The robot's egg-shaped body has an upright opening at front and rear, each closed by a removable panel that must lie flush. Design the piece behind the opening that the panel rests on and screws to; one design for both.

From the panel's centre: the panel is 210 x 354 mm with round ends, and the opening is 0.8 mm larger all round. Eight M4 screws sit at x ±94 with z -82, 0 and +82, and at x 0 with z ±164.

Body and panel are both 3 mm thick. Their outside is round about a vertical axis, radius 297 at z -5. Its upright profile has a radius of 1700 up to z +84, and 480 above. The screws stand square to this outside, where their places are measured.

Behind the panel, keep an area of 88 x 80 mm round z +111 free, with some margin. Equipment fills most of the middle. Someone may punch a stop button on the panel with 150 N. The panels come off for service. 200 a year.

A flush panel needs a seat exactly one skin thickness down, curved both ways like the body. Sheet metal would not follow that, so I print the frame in PA12 to the body's own inner surface, 3 mm thick, with 0.1 mm for glue.

It is a ring, 240 x 376 outside and 171 x 311 inside. About 14 mm laps behind the body at the sides and 10 at the ends, for bonding; some 20 mm shows in the opening as the panel's seat. The lap is about 12,000 mm², so a 150 N punch puts only 0.012 MPa on the glue on average.

The panels come off often, so the screws get M4 metal inserts. These are 6 long and the ring is only 3, so a tapered boss backs each one.

The ring's round end would cut into the area to be kept free. A 96 x 88 cut-out there leaves about 4 mm round the fitting. Two pips at the sides locate the frame in dimples in the body.

The part in CadQuery (millimetres):

```python
"""Panel frame. Glued behind the opening; the panel lies flush on it. The origin lies on the body's upright axis, 590 below the panel's centre; the frame faces -y."""

from math import asin, cos, degrees, radians, sin
import cadquery as cq

WALL = 3
BOND = 0.1  # glue line
PIP_D, PIP_H = 4, 1.4  # what is glued in has pips, which seat in dimples drilled from a jig inside the shell
EGG_R, EGG_Z, EGG_START = 297, 585, -7  # greatest radius, its height, slope at the lower end
EGG_ARCS = [(1700, 3), (480, 32), (190, 70), (410, 84)]  # tangent arcs up to the crown: radius, slope at its end
PANEL_W = 210
PANEL_Z = 590
PANEL_SCREW_X, PANEL_PITCH = 94, 82
PANEL_SCREWS = [(x * PANEL_SCREW_X, PANEL_Z + k * PANEL_PITCH) for x in (-1, 1) for k in (-1, 0, 1)] + [(0, PANEL_Z + k * PANEL_PITCH) for k in (-2, 2)]
FRAME_OUTER, FRAME_INNER = (240, 376), (171, 311)
DOME_Z = 701
BACKPLATE = (88, 80)


def egg_row(slope, depth=0):
    """Radius and height of the egg at a depth under the skin, where its normal rises by that angle."""
    r, z, start = EGG_R, EGG_Z, 0
    for radius, end in EGG_ARCS:
        stop = min(slope, end)
        r += radius * (cos(radians(stop)) - cos(radians(start)))
        z += radius * (sin(radians(stop)) - sin(radians(start)))
        start = stop
    return r - depth * cos(radians(slope)), z - depth * sin(radians(slope))


def egg(depth=0):
    slopes = [EGG_START] + [end for _, end in EGG_ARCS]
    foot, crown = egg_row(slopes[0], depth), egg_row(slopes[-1], depth)
    outline = cq.Workplane("YZ").moveTo(*foot)
    for a, b in zip(slopes, slopes[1:]):
        outline = outline.threePointArc(egg_row((a + b) / 2, depth), egg_row(b, depth))
    return outline.lineTo(0, crown[1]).lineTo(0, foot[1]).close().revolve(360, (0, 0, 0), (0, 1, 0))


def on_egg(x, z):
    """The place on the skin at x and a height, its z outward."""
    low, high = EGG_START, EGG_ARCS[-1][1]
    for _ in range(40):
        slope = (low + high) / 2
        radius, height = egg_row(slope)
        low, high = (slope, high) if height < z else (low, slope)
    angle = degrees(asin(x / radius))
    return cq.Location((0, 0, 0), (0, 0, 1), angle) * cq.Location((0, -radius, height), (1, 0, 0), 90 - slope)


def under(place, depth):
    return place * cq.Location((0, 0, -depth))


FRAME_PIPS = [on_egg(s * ((FRAME_OUTER[0] + PANEL_W) / 2 + 2) / 2, PANEL_Z) for s in (-1, 1)]
TURN = cq.Location((0, 0, 0), (0, 0, 1), 37)


def panel_prism(width, height):
    return cq.Workplane("XZ", origin=(0, -200, PANEL_Z)).slot2D(height, width, 90).extrude(120)


backplate = (
    cq.Workplane("XZ", origin=(0, -200, DOME_Z - 1))
    .rect(BACKPLATE[0] + 8, BACKPLATE[1] + 8)
    .extrude(120)
    .edges("|Y")
    .fillet(12)
)

frame = (
    panel_prism(*FRAME_OUTER)
    .cut(panel_prism(*FRAME_INNER))
    .cut(backplate)
    .intersect(egg(WALL + BOND))
    .cut(egg(2 * WALL + BOND))
)

# Behind the frame, under screws in the skin
screws = [on_egg(x, z) for x, z in PANEL_SCREWS]
boss = cq.Solid.makeCone(4.8, 6.8, 4.4)
bore = cq.Workplane("XY").circle(5 / 2).extrude(-14).val()  # M4 inserts
for place in screws:
    frame = frame.union(boss.moved(under(place, WALL + BOND + 6)))
for place in screws:
    frame = frame.cut(bore.moved(place * TURN))

# Pips, shaped like a drill's point
d, tip = PIP_D - BOND, PIP_H - BOND
pip = (
    cq.Workplane("XZ")
    .polyline([(0, -1), (d / 2, -1), (d / 2, tip - 0.3 * d), (0, tip)])
    .close()
    .revolve(360, (0, 0, 0), (0, 1, 0))
    .val()
)
for place in FRAME_PIPS:
    frame = frame.union(pip.moved(under(place, WALL) * TURN))

result = frame
```
